- Task: feed one phase of a servo motor from a single terminal to four coils in parallel.
- Angles and radii are from the motor's axis.
- Coil tails: 1.25 mm wire, parallel to the axis, at radius 59 mm and at 5°, 95°, 185° and 275°.
- Terminal: a flag 1 mm thick and 5 mm wide, inside the ring at 110°.
- Tails and flag are soldered to it.
- It lies in a plastic groove from radius 58.3 to 61.3 mm, 5 mm deep, with R0.6 roots, and is covered in resin.
- Current: 34 A lasting, 120 A for short peaks.
- 3,000 a year.

Flat copper wire of 1.6 x 5 mm, standing on edge, fills the groove's depth and gives 7.7 mm² of copper. It is rolled to a mean radius of 60.4 mm. Bent over its thin side, it stretches by only 0.8/60.4 = 1.3%.

The inner face lies at radius 59.6 mm, exactly where the tails' outer sides are. Each tail thus touches the ring along its height and can be soldered without being bent.

The ring spans 356° and stays open, so there is no joint to weld. The gap goes between 280° and 284°, clear of every tail. From the terminal, two coils then lie each way round, and no section carries more than half the current: 17 A, or 2.2 A/mm², and 7.8 A/mm² at the peak.

The wire's R0.6 edges match the groove's roots.

The part in OpenSCAD (millimetres):

```openscad
// Bus ring U.
//
// Angles count from one end of the ring, which lies at 284° in the motor; z = 0 is the groove's floor.

$fn = 96;

WIRE_D = 1.25;
TAIL_RADII = [59, 63, 67, 71];
BAR_T = 1.6;
BAR_H = 5;
BAR_SWEEP = 356;
BAR_EDGE_R = 0.6; // of the flat wire's edges, and of the roots of the grooves that it lies in
BAR_RADII = [for (r = TAIL_RADII) r + (WIRE_D + BAR_T) / 2];
number = 0;

module rounded_rectangle(width, height, r) {
    offset(r = r)
        square([width - 2 * r, height - 2 * r], center = true);
}

module bar() {
    rotate_extrude(angle = BAR_SWEEP, $fn = 360)
        translate([BAR_RADII[number], BAR_H / 2])
            rounded_rectangle(BAR_T, BAR_H, BAR_EDGE_R, $fn = 96);
}

bar();
```
